Outer leading edge, starboard wing of a survey drone. The wing's upper and lower skins are 0.8 mm plywood and stop short of the front. This piece joins them and closes the wing's hollow section, so that it resists twist.

x is measured from the aircraft's centreline and y aft from the wing root's leading edge. The piece runs from x = 905, where the next length begins on the middle of a rib, to x = 1,215, where the wing tip starts. Two more ribs stand at 1,007.5 and 1,115; they can be cut to suit. The aerofoil's front is at y = 10 and 21, its chord 225 and 198, and its thickness 29.5 and 23.4, at the two ends. The skins start 3.5% of the chord behind the front.

Twist reaches about 2 N m, round an enclosed area of 2,700 mm². It meets rain, grit and sun at 20 m/s. 60 a year.

The front of this aerofoil has a radius of 3 to 4 mm, too tight for plywood to bend round, and it tapers along the span. I sinter the strip in PA12 to the exact curve and paint it against sun.

In section it is a hollow C, open at the back. The exposed nose is 1.8 mm thick. Behind it, two laps 0.9 mm thick run 7 mm under the skins. They are set in by 0.9 mm, the skin plus its glue, so the outside runs on without a step.

The laps carry the twist from one skin to the other. 2,000 N mm round 2,700 mm² gives 2,000 / 5,400 = 0.37 N/mm, or 0.05 MPa in a 7 mm glue joint. That is very little, so the lap is set by what can be aligned and bonded by hand. The hollow is open at both ends, which lets the powder out.

CAD program (CadQuery, mm):

```python
"""Starboard tip nose. Here x is positive to port, so the finished piece lies at x = -905 to -1215."""

import math
import cadquery as cq

WING_WALL = 0.8
BOND = 0.1
SEAM = 0.5
PLY = 3
CHORD, THICKNESS, TRAILING_EDGE = 250, 35, 2
CAMBER = 0.236  # of the thickness
NOSE, NOSE_LAP, NOSE_WALL = 0.035, 7, 0.9  # nose strip: share of the chord, lap under the skins, wall there
BOOM_X = 610
BOOM_W = 38
TIP_X, TIP_CHORD, TIP_SWEEP, TIP_THICKNESS, TIP_JOINT = 1234, 196, 22, 23, 1215
OUTER_X = BOOM_X + BOOM_W / 2 + SEAM
OUTER_SLEEVES = (172, 87)
OUTER_RIBS = [OUTER_X + PLY / 2, OUTER_X + OUTER_SLEEVES[1] - PLY / 2, OUTER_X + OUTER_SLEEVES[0] - PLY / 2, 905, 1007.5, 1115]
ROOT_ROW = (0, CHORD, THICKNESS)


def between(rows, at):
    """The row whose first number is at."""
    k = min(max(sum(r[0] <= at for r in rows), 1), len(rows) - 1)
    t = (at - rows[k - 1][0]) / (rows[k][0] - rows[k - 1][0])
    return [a + (b - a) * t for a, b in zip(rows[k - 1], rows[k])]


def ordinate(u, thick, side):
    """Height of a four-digit aerofoil's upper (1) or lower (-1) face at the share u of its chord."""
    half = 5 * thick * (0.2969 * math.sqrt(u) - 0.126 * u - 0.3516 * u ** 2 + 0.2843 * u ** 3 - 0.1036 * u ** 4) + TRAILING_EDGE * u / 2
    return side * half + CAMBER * thick * (1 - ((u - 0.4) / (0.4 if u < 0.4 else 0.6)) ** 2)


def contour(nose, tail, thick, side, inset, stop):
    """One face of an aerofoil as a curve in XY, from the nose to stop, set in by inset."""
    chord, points = tail - nose, [cq.Vector(nose + inset, 0)]
    last = math.sqrt((stop - nose) / chord)
    for k in range(1, 15):
        u = (last * k / 14) ** 2
        z = ordinate(u, thick, side)
        lean = math.atan2(z - ordinate(u - 1e-5, thick, side), chord * 1e-5)
        shift = cq.Vector(math.sin(lean), -math.cos(lean)) if k < 14 else cq.Vector(0, -1 / math.cos(lean))
        points.append(cq.Vector(nose + chord * u, z) + shift * (side * inset))
    ways = [cq.Vector(0, points[1].y), (points[-1] * 3 - points[-2] * 4 + points[-3]) * 0.5]
    return cq.Edge.makeSpline(points, tangents=ways, parameters=list(range(15)), scale=False)


def foil(nose, tail, thick, inset, stop):
    upper, lower = (contour(nose, tail, thick, side, inset, stop) for side in (1, -1))
    return cq.Wire.assembleEdges([upper, cq.Edge.makeLine(upper.endPoint(), lower.endPoint()), lower])


def wing_row(x):
    """Leading edge, trailing edge and thickness of the outer panel at x."""
    return between([(OUTER_X, *ROOT_ROW), (TIP_X, TIP_SWEEP, TIP_SWEEP + TIP_CHORD, TIP_THICKNESS)], x)[1:]


def nose_joint(row):
    """y where the skins start."""
    return row[0] + NOSE * (row[1] - row[0])


def nose_strip(start, end, row):
    # The leading edge; both skins are bonded on its laps, which closes the torsion box
    def body(inset, reach, beyond=0):
        sections = [
            foil(*row(x), inset, nose_joint(row(x)) + reach).moved(cq.Plane.named("YZ", (x, 0, 0)).location)
            for x in (start - beyond, end + beyond)
        ]
        return cq.Workplane(obj=cq.Solid.makeLoft(sections))

    return (
        body(0, 0)
        .union(body(WING_WALL + BOND, NOSE_LAP))
        .cut(body(WING_WALL + BOND + NOSE_WALL, NOSE_LAP + 1, 1))
    )


part = nose_strip(OUTER_RIBS[3] + BOND / 2, TIP_JOINT, wing_row)

result = part.mirror("YZ")
```
